- Gives a rotary seal a running surface on a servo motor's shaft, and sets how far a gear hub sits from the motor.
- Shaft: Ø14, with a 5 mm key standing 2 mm proud. Datum is the shaft's shoulder, Ø18.
- The gear hub's end face must lie 9.8 mm from that shoulder; a screw in the shaft's end clamps the stack.
- Seal: FKM, for a Ø30 land, to ISO 6194-1. Its lip touches 7 mm from the shoulder.
- The seal is already in place when this part slides down the shaft.
- 4800 rpm, in gear grease; 300 a year.

At 4800 rpm the Ø30 land runs at 7.5 m/s under the lip. A soft surface would wear a groove, so the sleeve is C45, turned, hardened under the seal and ground.

It enters a seal that is already fitted, shoulder end first. That end therefore has the standard's lead-in: 1.6 mm of radius over 3.5 mm of length. The full land runs from 3.5 to 9.8 mm, and the lip at 7 mm lies well within it.

The length is 9.8 mm, since the sleeve is also the spacer between shoulder and hub. The bore has 0.02 mm of clearance, and a chamfer at the shoulder. A keyway is broached right through, 2.3 deep, so that the sleeve passes over the key and turns with the shaft; about 4 mm of steel remains over it even at the lead-in. The keyway is a leak path and needs sealing compound at assembly.

The part in CadQuery (millimetres):

```python
"""J2 seal sleeve."""

import cadquery as cq

LEAD_IN = 0.5
PLAY = 0.04
MOTOR_SHAFT, MOTOR_OUT, MOTOR_KEY = 14, 30, 5
MOTOR_PILOT = 3
KEYWAY = {4: 1.8, 5: 2.3, 6: 2.8}  # DIN 6885: depth in the hub by key width
GEAR_HUB_OUT = 6.2
GEAR_PILOT = 3
MOTOR_Z = -22
LAND = 30
SEAL_LEAD_DEEP, SEAL_LEAD_LONG = 1.6, 3.5  # the lead-in of a lip seal's land, to ISO 6194-1


def turned(profile):
    """A solid of revolution from its half section, as (radius, z)."""
    return cq.Workplane("XZ").polyline(profile).close().revolve(360, (0, 0, 0), (0, 1, 0))


def keyway(d, key, length):
    return cq.Workplane("XY").box(d / 2 + KEYWAY[key], key, length, centered=(False, True, True))


def seal_sleeve_profile():
    """From the motor's shoulder to the wave generator's hub."""
    bore, r, c = MOTOR_SHAFT / 2 + PLAY / 4, LAND / 2, LEAD_IN
    end = -GEAR_PILOT - GEAR_HUB_OUT - MOTOR_Z - MOTOR_PILOT
    return [(bore + c, 0), (r - SEAL_LEAD_DEEP, 0), (r, SEAL_LEAD_LONG), (r, end), (bore, end), (bore, c)]


sleeve = turned(seal_sleeve_profile()).cut(keyway(MOTOR_SHAFT, MOTOR_KEY, MOTOR_OUT))

result = sleeve
```
